- **Job:** carry the flux through and around one half of a transformer coil at 100 kHz; an identical half closes the path.
- **Datum:** the joint plane between the halves, on the coil axis. Sizes are in mm.
- **Coil former:** round bore 13.0; round flange up to 29.1 across, its end up to 14.2 from the datum.
- **Clips:** two, pressing toward the joint on the far end, 19.8 ± 0.2 from the datum and 17.3 either side of the axis, up to 30 N each.
- **Room:** 40 wide and 13 thick, its middle within 0.5 of the axis.
- **Flux section:** at least 101 mm² everywhere.
- **Inductance:** at least 2,000 nH for the closed pair with one turn.
- **Leads:** they cross the core's edges by the flange, which must not cut them.
- **Surroundings:** dry, up to 100 °C; insulation is provided elsewhere.
- **Supply:** 1,000,000 a year, without side tooling or hand finishing.

High inductance at 100 kHz calls for manganese-zinc ferrite, pressed and fired.

A 12.5 round post fills the bore with 122.7 mm² and leaves 0.25 a side. Two legs return the flux. Their inner faces follow a 30.0 circle, which clears the flange by 0.45 a side and gives the pair of legs the post's section. The window is 14.6 deep, so a 5.2 back remains, with about 125 mm² in its two branches.

The hollow legs would trap a tool that pressed across the thickness, so the half is pressed along the post. The back's sides slope by 6° to come free of the die, and R0.3 root fillets guard the unfired piece against cracks. Edges near the leads are R0.5 on the back and R1 on the leg tips.

A total joint gap of 0.077 would alone limit the pair to 2,000 nH. The three pole faces are therefore ground together in one plane. The other faces are only deburred, and nothing is coated.

The model, in build123d:

```python
"""Core half. Rear face on z = 0; post and legs point along +z, the pressing axis."""

from math import radians, tan
from build123d import *

WIDTH = 39.1            # A, over the legs
HEIGHT = 19.8           # B, rear face to the ground pole faces
THICKNESS = 12.5        # C
WINDOW_DEPTH = 14.6     # D, takes half the former's length
WINDOW_D = 30.0         # E, 29.3 at least for the former's flanges; leaves the legs the post's section
POST_D = 12.5           # F, enters the former's 13.0 bore
BACK = HEIGHT - WINDOW_DEPTH
RELIEF_ANGLE = 6        # the back's sides slope toward the windows
LAND = 0.6              # straight band between the rear face and the reliefs
LEG_OUTER_R = 0.5
LEG_INNER_R = 1.0
BACK_EDGE_R = 0.5
ROOT_R = 0.3
RUN_OUT = 2             # reliefs and root fillets run out past the die's outline
height = HEIGHT

relief_base = THICKNESS + 2 * LAND * tan(radians(RELIEF_ANGLE))
with BuildPart() as core:
    # Back, with its side reliefs and rounded window edges
    # Plain, flat rear face
    with BuildSketch(Plane.YZ) as back:
        Trapezoid(relief_base, BACK, 90 - RELIEF_ANGLE, align=(Align.CENTER, Align.MIN))
        fillet(back.vertices().group_by(Axis.Y)[-1], BACK_EDGE_R)
    extrude(amount=WIDTH / 2 + RUN_OUT, both=True)

    # Two concave legs and the round post
    with BuildSketch() as poles:
        RectangleRounded(WIDTH + RUN_OUT, THICKNESS, LEG_OUTER_R)
        Circle(WINDOW_D / 2, mode=Mode.SUBTRACT)
        tips = poles.vertices().filter_by_position(Axis.X, -WINDOW_D / 2, WINDOW_D / 2)
        fillet(tips, LEG_INNER_R)
        Circle(POST_D / 2)
    extrude(amount=height)

    # Fillets at their roots
    fillet(core.edges(Select.NEW), ROOT_R)

    # Outline of the die
    with BuildSketch():
        RectangleRounded(WIDTH, THICKNESS, LEG_OUTER_R)
    extrude(amount=height, mode=Mode.INTERSECT)

result = core.part
```
